This corner piece joins a spraying drone's frame and carries its front left arm. Datum: the frame's middle, x forward, y left, z up from the tubes' mid-height.

- Side rail: box tube 25 × 60 × 2 mm along y = 200, open end at x = 232. M5 screws enter both side walls, 10 and 30 mm from the end, at z = ±23.
- Cross beam: same tube along x = 280, open end at y = 122. Same screws, front wall only.
- Arm hinge: 58 mm high, on a flat face centred at (276.1, 192.6, 0), facing 58° from forward toward the left. Four M6 screws on a 40 × 20 mm pattern; its long side is rolled 9° from level, higher toward the tail.
- A harness passes through a 24 mm hole in the middle of that face, from the rail and from the nose. Other leads and a 10 mm hose run behind the face, between the nose and the rail's open end.
- Deck at z = 30 and tray at z = −30, with M6 screws at (262, 180) and (302, 140) from both sides.
- Load: 326 N m lifting moment at the hinge face.
- 300 a year, outdoors.

The block must carry 326 N m from an angled face into two thin tubes and still let a harness through. I mill it from 6061-T6. At 300 a year, with a face at 58° and its screws rolled by 9°, a casting would need its tool and most of this machining as well.

Two prongs enter each tube for 40 mm. They are 20.7 mm wide and 55.7 mm over both, which leaves 0.3 mm of play in the 21 × 56 mm bore, and they are tapped M5. A 36 mm slot between them is the cable way.

That leaves a 12 mm plate above and below, joined by a 12 mm wall behind the hinge face. All M6 threads are therefore 12 mm deep, two diameters. If the hinge tips about its upper edge, each lower screw pulls about 3.4 kN, which that depth holds. Where the cables enter the rail, the slanting wall would run out to a sharp edge, so I end it in a 2 mm land.

The model, in CadQuery:

```python
"""Front left block."""

from math import cos, radians, sin, tan
import cadquery as cq

LEAD_IN = 0.5
BOX_H = 60
RAIL_Y, RAIL_END = 200, 232
BEAM_X, BEAM_END = 280, 122
PRONG_W, PRONG_H, PRONG_L, PRONG_GAP = 20.7, 55.7, 40, 36
PRONG_SCREWS, PRONG_SCREW_Z = (10, 30), 23
CORNER_BACK, CORNER_WALL, CORNER_R = 313, 12, 8.5
CORNER_LAND, LAND_NOTCH, LAND_R = 2, 6, 2.2  # inside the rail, where the cables pass, the block's wall ends in a land
ARM_ANGLE = 58
HINGE_XY = (292, 218)
HINGE_ROLL = 9  # the front arms fold upward and the rear ones downward, so that they cross
ROOT_BACK = -30
ROOT_SCREWS = [(y, z) for y in (-20, 20) for z in (-10, 10)]
CABLE_WAY = 24
LEG_XY = (282, 160)
SOCKET_SCREW = 20

c, s = cos(radians(ARM_ANGLE)), sin(radians(ARM_ANGLE))


def on_hinge_face(x, back=0):
    """The point at x of the block's hinge face, in the brief's axes; back is a depth behind that face."""
    return x, HINGE_XY[1] + (ROOT_BACK - back - (x - HINGE_XY[0]) * c) / s


SOCKET_HOLES = [(LEG_XY[0] + k * SOCKET_SCREW, LEG_XY[1] - k * SOCKET_SCREW) for k in (-1, 1)]

slot_x, slot_y = on_hinge_face(HINGE_XY[0], CORNER_WALL)
CORNER_SLOT = cq.Plane(origin=(slot_x, slot_y, 0), xDir=(0, 0, 1), normal=(-c, -s, 0))
LAND_Y = RAIL_Y + PRONG_W / 2 - CORNER_LAND
LAND_X = slot_x - (LAND_Y - slot_y) * tan(radians(ARM_ANGLE))

w = PRONG_W / 2
rail_tip, beam_tip = RAIL_END - PRONG_L, BEAM_END - PRONG_L
face_x = HINGE_XY[0] + (ROOT_BACK - (RAIL_Y + w - HINGE_XY[1]) * s) / c

# corners (x, y, radius)
corners = [
    (rail_tip, RAIL_Y - w, 2),
    (rail_tip, RAIL_Y + w, 2),
    (face_x, RAIL_Y + w, 0),
    (*on_hinge_face(CORNER_BACK), 2),
    (CORNER_BACK, BEAM_END + 10, 6),
    (BEAM_X + w, BEAM_END + 10, CORNER_R),
    (BEAM_X + w, beam_tip, 2),
    (BEAM_X - w, beam_tip, 2),
    (BEAM_X - w, 156, 20),
    (RAIL_END + 15, RAIL_Y - w, 10),
]
body = cq.Workplane("XY").polyline([(x, y) for x, y, r in corners]).close().extrude(BOX_H / 2, both=True)
for x, y, r in corners:
    if r:
        body = body.edges(cq.selectors.NearestToPointSelector((x, y, 0))).fillet(r)

# prongs, thinned above and below
for z in (PRONG_H / 2, -PRONG_H / 2 - BOX_H):
    body = body.cut(
        cq.Workplane("XY", origin=(0, BEAM_END, z)).box(RAIL_END, 300 - BEAM_END, BOX_H, centered=False)
    ).cut(
        cq.Workplane("XY", origin=(RAIL_END, 0, z)).box(400 - RAIL_END, BEAM_END, BOX_H, centered=False)
    )

# slot behind the hinge wall, and the notch beside its land
body = body.cut(cq.Workplane(CORNER_SLOT).rect(PRONG_GAP, 400).extrude(200))
notch = (
    cq.Workplane("XY", origin=(LAND_X - LAND_NOTCH, LAND_Y - LEAD_IN, 0))
    .box(LAND_NOTCH, CORNER_LAND + LEAD_IN, PRONG_GAP, centered=(False, False, True))
    .edges("|Y")
    .fillet(LAND_R)
)
body = body.cut(notch)

# socket screws
body = body.cut(cq.Workplane("XY").pushPoints(SOCKET_HOLES).circle(6 / 2).extrude(BOX_H / 2, both=True))

# cable way and root screws, turned with the hinge
roll = radians(HINGE_ROLL)
hinge_face = cq.Plane(
    origin=(HINGE_XY[0] + ROOT_BACK * c, HINGE_XY[1] + ROOT_BACK * s, 0),
    xDir=(-s * cos(roll), c * cos(roll), sin(roll)),
    normal=(c, s, 0),
)
body = body.cut(cq.Workplane(hinge_face).circle(CABLE_WAY / 2).extrude(-CORNER_WALL))
body = body.cut(cq.Workplane(hinge_face).pushPoints(ROOT_SCREWS).circle(6 / 2).extrude(-CORNER_WALL))

# prong screws
prong_holes = [(-x, z) for z in (-PRONG_SCREW_Z, PRONG_SCREW_Z) for x in PRONG_SCREWS]
for plane, origin in (("XZ", (RAIL_END, RAIL_Y, 0)), ("YZ", (BEAM_X, BEAM_END, 0))):
    body = body.cut(
        cq.Workplane(plane, origin=origin).pushPoints(prong_holes).circle(5 / 2).extrude(w, both=True)
    )

result = body
```
